- Keeps the two body plates of a small walking robot apart, beside servos that fill the same gap.
- The gap is 32 mm, face to face.
- Each plate is 2 mm thick and is held by an M3 x 6 screw on the spacer's axis, so 4 mm of screw enters each end.
- The lid comes off for service, so the threads are used again and again.
- Load: a slap on the stop button, taken as 50 N on one spacer.
- Dry, indoors. Ten per robot, 50 a year.

Fifty short round pieces a year are quick work on a lathe. Aluminium 6061 holds a thread that is opened repeatedly, which a printed plastic post would not do for long.

The length is the gap, 32 mm. I choose 6.35 mm diameter, a quarter-inch bar size, which leaves about 1.7 mm of wall round the M3 thread. Under 50 N the threaded section sees 50 / 24.6 = 2 MPa, so strength doesn't set the size. The wall round the thread does.

Each end is drilled 10 mm deep and tapped for 8, so the 4 mm of screw never reaches the end of the thread. The middle stays solid. A 0.3 mm chamfer at both ends keeps burrs from holding the plates off their seats.

CAD program (build123d, mm):

```python
"""Body spacer."""

from build123d import *

M3 = 3
LEAD_IN = 0.3
SERVO_H = 32
SPACER_D = 6.35
TAP_DEPTH = 8
UP = (Align.CENTER, Align.CENTER, Align.MIN)
DOWN = (Align.CENTER, Align.CENTER, Align.MAX)
d = SPACER_D
length = SERVO_H

with BuildPart() as part:
    Cylinder(d / 2, length, align=UP)
    chamfer(part.edges().filter_by(GeomType.CIRCLE), LEAD_IN)
    with Locations(Rot(180, 0, 0), Pos(0, 0, length)):
        Cylinder(M3 / 2, TAP_DEPTH, align=DOWN, mode=Mode.SUBTRACT)
        if length > 3 * TAP_DEPTH:
            Cylinder(1.25, TAP_DEPTH + 2, align=DOWN, mode=Mode.SUBTRACT)

result = part.part
```
